We need the running surface for the small front wheels of a robotic mower. These wheels swivel freely and get dragged sideways over lawn, paving and edges up to 25 mm. They should be quiet on stone and leave no marks in the turf.

The tread goes on a rigid plastic hub, 38 mm in diameter and 48 mm wide, with a ridge 1.2 mm high round its middle. The hub's ends stay bare for 3.5 mm on each side. The axle is 40 mm above the ground. The bent rod that holds the wheel passes 36 mm to one side of the wheel's middle and, overhead, 47 mm from the axle.

Allow for half the mower's weight, 77 N, on each wheel, with knocks on top. It stays outdoors all year. Two per mower make 80,000 a year.

Between a 38 mm hub and an 80 mm wheel there are 21 mm to fill. Solid rubber does that in one piece: it can't go flat, and it cushions edges and runs quietly. EPDM stands sun, ozone and frost.

Sideways drag would roll a loose ring off its hub, so the tread is pressed and vulcanised directly round it. The hub is first coated with a bonding agent, as EPDM doesn't stick to its polyamide by itself. The hub's ridge then sits in the rubber and locks it sideways as well.

It is 41 mm wide at the hub, to spread the load on soft turf. The crown is rounded, 3.5 mm lower toward its edges, so the wheel swivels on its middle and its shoulders don't cut the grass.

Thirty shallow grooves run across the crown, 1.8 mm wide and 0.9 mm deep. They help the wheel to roll rather than slide on wet grass, and are too shallow to hold much mud. The mould parts on the crown, where the wheel is largest.

The model, in build123d:

```python
"""Caster tread. A solid rubber tyre, moulded on its hub, with shallow grooves across its crown.

The axle lies along z here, and the origin is the wheel's middle.
"""

from build123d import *

ASIDE = Location(Plane.XZ)
CASTER_R = 40
CASTER_W = 41
CASTER_HUB_R = 19
CASTER_HUB_W = 48
CASTER_GROOVES = 30


def shut(edge, *corners):
    """The open curve, closed by straight lines through the corners."""
    return Wire([edge, *Wire.make_polygon([edge @ 1, *((x, y, (edge @ 0).Z) for x, y in corners), edge @ 0], close=False).edges()])


def spun(shape, count, start=0):
    return [Rot(0, 0, start + 360 * k / count) * shape for k in range(count)]


def cut(*tools):
    add(list(tools), mode=Mode.SUBTRACT)


def caster_rim():
    """Half of the hub's outside, from its face to its middle, where a ridge keys the tread."""
    return [(CASTER_HUB_R - 0.1, CASTER_HUB_W / 2), (CASTER_HUB_R, CASTER_W / 2), (CASTER_HUB_R + 0.25, 3), (CASTER_HUB_R + 1.1, 1.5), (CASTER_HUB_R + 1.2, 0)]


w = CASTER_W / 2
with BuildPart() as part:
    with BuildSketch(Plane.XZ):
        with BuildLine():
            crown = ThreePointArc((CASTER_R - 3.5, -w + 3), (CASTER_R, 0), (CASTER_R - 3.5, w - 3))
            half = [crown @ 1, (CASTER_R - 8, w - 0.3), *caster_rim()[1:]]
            Polyline(*half, *[(p[0], -p[1]) for p in map(tuple, half[-2::-1])])
        make_face()
    revolve()
    floor = Edge.make_three_point_arc((CASTER_R - 5.5, -w), (CASTER_R - 0.9, 0), (CASTER_R - 5.5, w))
    cut(*spun(ASIDE * Pos(0, 0, -0.9) * Solid.extrude(Face(shut(floor, (CASTER_R + 1, w), (CASTER_R + 1, -w))), (0, 0, 1.8)), CASTER_GROOVES, 6))

result = part.part
```
